This boss is the fixed half of a small screw valve that lets air at 40 kPa out of an inflated plug. Heights count from its foot, which stands in a socket 5.5 mm across and 3 mm deep in the side of a round brass body; a 1.5 mm air hole opens in the socket's floor. A needle with an M3.5 x 0.6 thread, starting at 4.4 mm, and a 116 degree point closes the valve. Its knob covers the boss like a cup of 7.5 mm bore: when shut, the cup's edge is at 4.5 mm and its ceiling at 10.3 mm. At the edge two inward stakes, 6 mm apart and 1.2 mm high, must stop the knob after two turns. Released air has to reach the open. 20,000 are wanted every year.

It is turned from C360 brass, 5.4 mm across to leave a 0.05 mm gap for solder in the socket, and nickel plated once it is soldered in.

A 118 degree drill leaves the valve's seat, which ends in a 1 mm orifice 1 mm above the foot. Seat and thread are cut in one chucking, so the needle meets the orifice squarely. The thread is tapped 7.2 mm deep, three pitches past the needle's first thread, so that the screw never binds in the tap's lead.

Two turns lift the stakes by 1.2 mm, from 5.7 to 6.9 mm at their top. There a 7.2 mm collar begins, which overlaps each stake by 0.6 mm and still passes inside the cup. The boss ends at 9.8 mm, 0.5 mm short of the ceiling.

The air leaves by a 1 mm vent in the side at 3.5 mm, above the socket and below the knob's edge.

The model, in CadQuery:

```python
"""Bleed boss."""

from math import radians, tan
import cadquery as cq

EDGE = 0.3
TAP_LEAD = 3  # pitches that a blind hole is tapped beyond the end of its screw
DRILL_POINT = 118
BOSS_D = 5.4
KNOB_AT = 4.5
BOSS_L = 9.8
COLLAR_D = 7.2
VENT_D = 1
VENT_AT = 3.5
STAKE_L = 1.2
ORIFICE, SEAT_AT = 1, 1  # the point seals on the orifice's edge, and bears on the whole cone if forced
NEEDLE_THREAD, NEEDLE_PITCH, THREAD_AT, BLEED_TURNS = 3.5, 0.6, 4.4, 2  # M3.5
BOSS_FLOOR = SEAT_AT + (NEEDLE_THREAD - NEEDLE_PITCH - ORIFICE) / 2 / tan(radians(DRILL_POINT / 2))
COLLAR_AT = KNOB_AT + STAKE_L + BLEED_TURNS * NEEDLE_PITCH
BOSS_TAP = BOSS_L - THREAD_AT + TAP_LEAD * NEEDLE_PITCH


def drilled(d, mouth, bottom):
    """Half section of a blind hole along z that ends in the drill's point."""
    point = d / 2 / tan(radians(DRILL_POINT / 2)) * (1 if bottom > mouth else -1)
    return [(0, mouth), (d / 2, mouth), (d / 2, bottom), (0, bottom + point)]


# the collar keeps the knob captive
collar = cq.Workplane("XY", origin=(0, 0, COLLAR_AT)).circle(COLLAR_D / 2).extrude(BOSS_L - COLLAR_AT)
bore = (
    cq.Workplane("XZ")
    .polyline(drilled(NEEDLE_THREAD - NEEDLE_PITCH, BOSS_L, BOSS_FLOOR))
    .close()
    .revolve(360, (0, 0), (0, 1))
)
vent = cq.Workplane("XZ").center(0, VENT_AT).circle(VENT_D / 2).extrude(BOSS_D)

boss = (
    cq.Workplane("XY")
    .circle(BOSS_D / 2)
    .extrude(BOSS_L)
    .union(collar)
    .edges("<Z or >Z")
    .chamfer(EDGE)
    .cut(bore)
    .faces(">Z")
    .workplane(origin=(0, 0, 0))
    .cboreHole(ORIFICE, NEEDLE_THREAD, BOSS_TAP)  # orifice and thread
    .cut(vent)
)

result = boss
```
